One blue lamp lights the left corner of a toy truck's bumper, and this part covers it. From the truck's middle plane (x) and the ground (z), in mm: the window runs from x 29.45 to 40.85 and z 22.4 to 30.6, with corners of 1.4, and tapers inward by 0.7 degrees. The bumper's wall is 1.8 thick. Its face is bowed, falling back 1.1 from the middle to x 31, where a 13 mm radius begins to turn it into the side. The lens should continue that face. The lamp is a 3 mm LED with a 3.8 flange; 4.2 of it stands ahead of the flange. It comes from behind on thin wires, at x 34.5, z 26.5, and nothing else holds it. The bumper hits walls at 1.3 m/s. We build 60,000 a year.

The lens sits where the truck hits things, so it is polycarbonate, tinted blue and moulded in a polished tool.

Its front follows the bumper's bow and corner, so no edge stands out to catch a knock. The pane is 1.4 mm thick. Its edges taper like the window, with 0.06 mm all round for glue, and it goes in from the front. The taper does not wedge it against a knock: the gap would close only after 0.06 / tan 0.7° = 4.9 mm, and by then the pane is through the wall. The glue alone holds it, on some 65 mm² of edge (36 mm round and on average 1.8 deep, since the window cuts the corner aslant: 1.4 at the inner end, 2.7 at the outer), which at 5 N/mm² bears 325 N; so it must fill the gap all round.

The lamp has no other support, so the lens carries it. A round boss, 5.2 mm across at its end, runs back from the pane. Its bore is 3.12 wide and 4.5 deep. The LED slides in until its flange meets the boss, which leaves 0.3 mm ahead of its tip, and is glued. The solid part of the boss leads the light to the pane.

CAD program (FreeCAD, mm):

```python
"""Left lens."""

import math
import FreeCAD as App
import Part
from FreeCAD import Vector

DRAFT = 0.7
GLUE = 0.12
LAMP_AT = (34.5, 26.5)
LAMP_Y = -153.5


def spot(axis, level, u, v):
    """The point (u, v) of a sketch that lies across an axis: (x, z) across y, (x, y) across z."""
    return Vector(u, level, v) if axis == "y" else Vector(u, v, level)


def inset(points, by):
    """The counterclockwise outline moved inward, by one distance for each side. A point is (u, v) or (u, v, corner radius)."""
    corners = [complex(*p[:2]) for p in points]
    ways = [(b - a) / abs(b - a) for a, b in zip(corners, corners[1:] + corners[:1])]
    moved = []
    for k, point in enumerate(points):
        before, after = ways[k - 1], ways[k]
        a, b = corners[k] + 1j * before * by[k - 1], corners[k] + 1j * after * by[k]
        bend = (before.conjugate() * after).imag
        meet = a + before * ((b - a).conjugate() * after).imag / bend
        radius = [r - min(by[k - 1], by[k], key=abs) for r in point[2:]]
        moved.append((meet.real, meet.imag, *radius))
    return moved


def outline(axis, level, points):
    """A closed wire of lines and corner arcs."""
    corners, edges, ends = [spot(axis, level, *p[:2]) for p in points], [], []
    for k, point in enumerate(points):
        corner, radius = corners[k], point[2] if len(point) > 2 else 0
        back = (corners[k - 1] - corner).normalize()
        on = (corners[(k + 1) % len(points)] - corner).normalize()
        half = back.getAngle(on) / 2
        reach = radius / math.tan(half)
        crown = corner + (back + on).normalize() * (radius / math.sin(half) - radius) if radius else None
        ends.append((corner + back * reach, crown, corner + on * reach))
    for (start, crown, end), following in zip(ends, ends[1:] + ends[:1]):
        if crown is not None:
            edges.append(Part.Arc(start, crown, end).toShape())
        edges.append(Part.LineSegment(end, following[0]).toShape())
    return Part.Wire(edges)


def stack(axis, *sections):
    """A loft through sections (level, outline)."""
    return Part.makeLoft([outline(axis, level, points) for level, points in sections], True, True)


def rect(u0, u1, v0, v1, radius):
    return [(u0, v0, radius), (u1, v0, radius), (u1, v1, radius), (u0, v1, radius)]


def bumper_skin(wall):
    rows = [(17, 3.4), (18.6, 1.4), (21.5, 0.3), (25, 0), (35.5, 0), (39.6, 0.7), (42.3, 2.6)]
    points = [(0, -164.9, 380), (43, -162.5, 13), (43.3, -144), (-43.3, -144), (-43, -162.5, 13)]
    sections = [(z, inset(points, [wall + by, wall + by, -bool(wall), wall + by, wall + by])) for z, by in rows]
    return stack("z", *sections)


def lamp_window(gap):
    x, z = LAMP_AT
    root, tip = -165, -150
    points = rect(x - 5.05 - gap, x + 6.35 + gap, z - 4.1 - gap, z + 4.1 + gap, 1.4)
    taper = (tip - root) * math.tan(math.radians(DRAFT))
    return stack("y", (root, points), (tip, inset(points, [taper] * 4)))


def post(root, tip, d):
    """A round boss, d across at its tip, which widens toward its root."""
    length = tip - root
    widening = length * math.tan(math.radians(1))
    return Part.makeCone(d / 2, d / 2 + widening, length, spot("y", tip, *LAMP_AT), Vector(0, -1, 0))


lens = lamp_window(-GLUE / 2).common(bumper_skin(0))
lens = lens.cut(bumper_skin(1.4))
lens = lens.fuse(post(-164, LAMP_Y, 5.2).common(bumper_skin(0.7))).removeSplitter()
lens = lens.cut(Part.makeCylinder((3 + GLUE) / 2, 4.5, spot("y", LAMP_Y, *LAMP_AT), Vector(0, -1, 0)))

result = lens.removeSplitter()
Part.show(result)
```
